Inside a control cabinet, an 80 mm axial fan blows toward people's hands and wiring. Design the guard for its outlet.

Datum: centre of the fan's outlet face.
- The frame is 80 mm square with 4 mm corner radii, and has four holes on a 71.5 mm square. The guard shares their 3 mm screws, with 7 mm washers on top.
- The air opening is 85 mm across, cut flat at 77.6 mm on four sides.
- The motor's seat, 50 mm across, is flush with the face. The blades end 10 mm below it.
- A rubber grommet lies flush in the rim from x = 34 to 40 at y = 20. Cover its outer end so that it cannot lift out.

No gap may exceed 6 mm. A hand may push with 50 N at the centre, toward the fan. Surroundings: -40 to +55 °C; UL 94 V-0. Quantity: 60,000 a year.

Fingers must stay out while air gets through, so the guard is a disc, four rings and eight spokes in a square frame. It is injection moulded in PC-ABS V0. All bars have drafted flanks and end on the dished back, where the mould parts, so two plates suffice.

The 33 mm disc stands over the motor's seat, where no air flows. Rings 1.5 mm wide at 4.9 mm pitch leave 3.4 mm between them. The widest gap, at the frame's corners, is 4.9 mm.

The frame is 3 mm thick with 3.6 mm holes. Its sides reach in to 37.3 mm from the centre and so cover the grommet's outer end.

Under 50 N a short spoke takes about 8.2 N over 20.8 mm. With both ends held, that is 85 N·mm on 2.4 mm³, about 35 MPa. The centre is domed, with a dished back. If it sags by about 2 mm, the inner ring lands on the motor's seat before anything reaches the blades.

The part in CadQuery (millimetres):

```python
"""Finger guard."""

from math import cos, radians, sin, tan
import cadquery as cq

DRAFT = 1
FACE = 109
FAN = 80
FAN_R = 4
FAN_PITCH = 71.5
GUARD_T, GUARD_FLATS, GUARD_BORE, DISC_D, DISC_TOP = 3, 74.6, 84.6, 33, 5.8
RINGS, RING_R, RING_PITCH, RING_W, SPOKES, SPOKE_W, DOME = 4, 22, 4.9, 1.5, 8, 2.2, 6
DISC_T, DISC_RIM = 2, 3.2
SCREW_HOLE = 3.6


def guard_bar(plane, width):
    """Section of a ring or spoke: a round crest at the origin, on drafted flanks."""
    r, deep = width / 2, DISC_TOP + 1
    foot = r + deep * tan(radians(1.5))
    return (
        cq.Workplane(plane)
        .moveTo(r, -r)
        .threePointArc((0, 0), (-r, -r))
        .lineTo(-foot, -deep)
        .lineTo(foot, -deep)
        .close()
    )


def guard_hollow():
    """What lies behind the guard's dished back."""
    return (
        cq.Workplane("XZ")
        .polyline([(0, -20), (FACE, -20), (FACE, 0), (GUARD_FLATS / 2 - 2, 0), (DISC_D / 2 - 1, DISC_TOP - DISC_RIM),
                   (DISC_D / 2 - 2, DISC_TOP - DISC_T), (0, DISC_TOP - DISC_T)])
        .close()
        .revolve(360, (0, 0), (0, 1))
    )


def crest(r):
    return DISC_TOP - 0.4 - (r - DISC_D / 2) * tan(radians(DOME))


# Frame
guard = (
    cq.Workplane("XY")
    .placeSketch(cq.Sketch().rect(FAN, FAN).vertices().fillet(FAN_R))
    .extrude(GUARD_T, taper=DRAFT)
    .faces(">Z").edges().fillet(0.4)
)
top = cq.Workplane("YX", origin=(0, 0, GUARD_T))
opening = (
    top.circle(GUARD_BORE / 2).extrude(GUARD_T, taper=DRAFT)
    .intersect(
        cq.Workplane("YX", origin=(0, 0, GUARD_T))
        .rect(GUARD_FLATS, GUARD_FLATS)
        .extrude(GUARD_T, taper=DRAFT)
    )
)
screw_holes = (
    cq.Workplane("XY")
    .rarray(FAN_PITCH, FAN_PITCH, 2, 2)
    .circle(SCREW_HOLE / 2)
    .extrude(GUARD_T)
)
guard = guard.cut(opening).cut(screw_holes)

# Disc, rings and spokes on a shallow dome
disc = (
    cq.Workplane("XY")
    .circle(DISC_D / 2)
    .extrude(DISC_TOP, taper=DRAFT)
    .faces(">Z").edges().fillet(0.3)
)
guard = guard.union(disc)
for r in (RING_R + k * RING_PITCH for k in range(RINGS)):
    section = guard_bar(cq.Plane((r, 0, crest(r) - 0.35), (1, 0, 0), (0, -1, 0)), RING_W)
    guard = guard.union(section.revolve(360, (-r, 0), (-r, 1)))
root = DISC_D / 2 - 1
slope = cq.Plane((root, 0, crest(root)), (0, 1, 0), (cos(radians(DOME)), 0, -sin(radians(DOME))))
for angle, reach in ((0, GUARD_FLATS / 2), (45, GUARD_BORE / 2)):
    spoke = guard_bar(slope, SPOKE_W).extrude(reach - root + 0.8)
    for k in range(SPOKES // 2):
        guard = guard.union(spoke.rotate((0, 0, 0), (0, 0, 1), angle + k * 360 / (SPOKES // 2)))

result = guard.cut(guard_hollow())
```
